- Drives the seal in a pipette's barrel. Depths are below the end of the Ø4 rod that pushes it, at rest.
- Barrel: Ø8.9 at the top, Ø8.5 at 19 down; the Ø2.82 pump bore starts at 85.5.
- Travel in the barrel: up to 16.5 mm down.
- Spring: Ø6, 0.5 wire, 56 free, 0.137 N/mm, standing at 34.5. It holds the piston against the rod with at least 3 N, and is 13 mm long when solid.
- A mount just above, with a Ø6.7 opening, must keep the piston in when the barrel is taken off.
- Rubber seal: Ø2.6 cap, upper edge at 87.5. Its pocket is Ø1.22 for 1 mm, then Ø1.72, 1.96 deep in all.
- Seal drag up to 2 N if dry.
- Rinsing, and steam at 121 °C; 20,000 a year.

The cap seals on the barrel, so no face of the piston has to. That allows a plain moulding in PEI, made lying in the mould, with small flats on the head for the gate and parting line.

The head is Ø8.2: too big for the mount's opening, and free in the barrel down to its narrowest point. At 2.5 mm thick it leaves the spring 32 mm long, which gives 0.137 x 24 = 3.3 N.

Four ribs, Ø4.7 across, keep the long spring straight. They are 14.5 mm long, just short of the spring's 15.5 mm at full travel.

The stem is Ø3 above and Ø2.6 from 68 mm down, the part that can enter the pump bore. Taken as pinned at both ends over 87.5 mm, a Ø2.6 rod buckles at about 9 N, well above the 2 N of a dry seal.

The end has a Ø1.3 neck and a Ø1.8 barb, slightly larger than the seal's pocket, so the rubber grips.

The part in FreeCAD (millimetres):

```python
"""Piston."""

import FreeCAD as App
import Part
from FreeCAD import Vector

STROKE = 4
BLOW_OUT = 2
EJECT = 8.5
CONE_GIVE = 2
TRAVEL = STROKE + BLOW_OUT + EJECT
Z_ROD = 118.5
Z_SEAL, SEAL_H, SEAL_NECK_R, STEM_R, PISTON_HEAD, HEAD_R, GUIDE_L = 26, 5, 0.65, 1.3, 2.5, 4.1, 14.5
BORE_L = 33  # the reamed length

ORIGIN, AXIS = Vector(0, 0, 0), Vector(0, 0, 1)


def profile(*points):
    """A half section (radius, height) to revolve."""
    corners = [Vector(r, 0, z) for r, z in points]
    return Part.Face(Part.makePolygon(corners + corners[:1]))


def pair(width, *points):
    """Two opposite strips, on +X and -X, of a turned section."""
    turned = profile(*points).revolve(ORIGIN, AXIS, 360)
    turned.rotate(ORIGIN, AXIS, 90)  # keeps the seam out of the strips
    return turned.common(Part.makeBox(50, width, 500, Vector(-25, -width / 2, -250)))


def seal_barb(top, grip=0.0):
    """The half section of the piston's end, from its shoulder down."""
    r = SEAL_NECK_R - grip
    return (r, top), (r, top - 1), (r + 0.25, top - 1), (r + 0.25, top - 1.3), (r - 0.2, top - 2 + grip), (0, top - 2 + grip)


head, shoulder, guide = -PISTON_HEAD, Z_SEAL + SEAL_H - Z_ROD, -PISTON_HEAD - GUIDE_L
slim = BORE_L + TRAVEL + CONE_GIVE + 1 - Z_ROD
piston = profile((0, 0), (HEAD_R - 0.3, 0), (HEAD_R, -0.5), (HEAD_R, head + 0.5), (HEAD_R - 0.3, head), (1.5, head), (1.5, slim + 1), (STEM_R, slim),
                 (STEM_R, shoulder), *seal_barb(shoulder)).revolve(ORIGIN, AXIS, 360)
strips = pair(1.2, (0, head), (2.35, head), (2.35, guide + 1.5), (1.4, guide), (0, guide))
piston = piston.multiFuse([strips.rotated(ORIGIN, AXIS, turn) for turn in (0, 90)]).removeSplitter()
flats = 2 * HEAD_R - 0.3
piston = piston.common(Part.makeBox(flats, 20, 200, Vector(-flats / 2, -10, -100)))  # flats for the gate and the parting line

result = piston.removeSplitter()
Part.show(result)
```
